- Upper half of a split clamp that holds a drone's square arm between two 2 mm plates set 26 mm apart. Datum: top of the lower plate.
- The arm is a 20 mm square tube with 1 mm walls, lying from 3 to 23 mm up. The lower half ends at 12.85 mm.
- Two M3 x 20 bolts, 28 mm apart across the arm, come up through the lower plate and lower half.
- Two M3 x 8 screws come down through the upper plate on the same two axes.
- The lower bolts are tightened before the upper plate is fitted.
- In a hard landing the arm pushes up with 1.1 kN.
- Room: 13 mm along the arm, 40 mm across it.
- Eight in each aircraft, 800 a year.

Bolts arrive from both sides on the same axes, and the lower ones must hold before the upper plate is on. So there is no place for nuts, and the cap itself is tapped right through. It is milled from 7075-T6 for strong threads and anodised.

At 12.85 mm high it takes 4.85 mm of the lower bolt and 6 mm of the upper screw, with 2 mm left between their ends. The channel is 20.3 mm wide and 9.85 mm deep. With an equal depth below, the halves meet after squeezing the tube by 0.3 mm, which limits the grip on its thin walls. A 0.5 mm chamfer leads the tube in.

The web over the arm is 3 mm thick and 10 mm long. The bolts hold it down 28 mm apart. As a simple beam between them, without the upper plate's help, it sees 1,100 x (28/4 - 20.3/8)/15 = 330 MPa, under the alloy's yield of about 500 MPa. The 36 mm width leaves 2.5 mm outside each thread.

The model, in OpenSCAD:

```openscad
// Clamp cap, drawn upside down: z = 0 is its top face, 26 mm above the lower plate, and z points down from there.

$fn = 96;

M3 = 3;
ARM = 20;
// a clamp and its tapped cap, which meet before they or the tube yield
CLAMP_W = 36;
CLAMP_L = 10;
CLAMP_H = 26;
CLAMP_GAP = 0.3;
CLAMP_BOLTS = 28;
CLAMP_PLAY = 0.3;
CLAMP_LEAD = 0.5;
CLAMP_CORNER = 2;
bolt_hole = M3;

high = (CLAMP_H - CLAMP_GAP) / 2;
base = (CLAMP_H - ARM) / 2;
eps = 0.01;

module rounded_rectangle(size, r) {
    offset(r = r)
        square([size[0] - 2 * r, size[1] - 2 * r], center = true);
}

// The arm's slot, with a lead-in chamfer at its mouth
module arm_slot() {
    half = (ARM + CLAMP_PLAY) / 2;
    mouth = half + CLAMP_LEAD + eps;
    rotate([90, 0, 90])
        linear_extrude(height = CLAMP_L + 2 * eps, center = true)
            polygon([
                [-half, base],
                [half, base],
                [half, high - CLAMP_LEAD],
                [mouth, high + eps],
                [-mouth, high + eps],
                [-half, high - CLAMP_LEAD]
            ]);
}

difference() {
    linear_extrude(height = high)
        rounded_rectangle([CLAMP_L, CLAMP_W], CLAMP_CORNER);
    arm_slot();
    for (y = [-CLAMP_BOLTS / 2, CLAMP_BOLTS / 2])
        translate([0, y, -eps])
            cylinder(d = bolt_hole, h = high + 2 * eps);
}
```
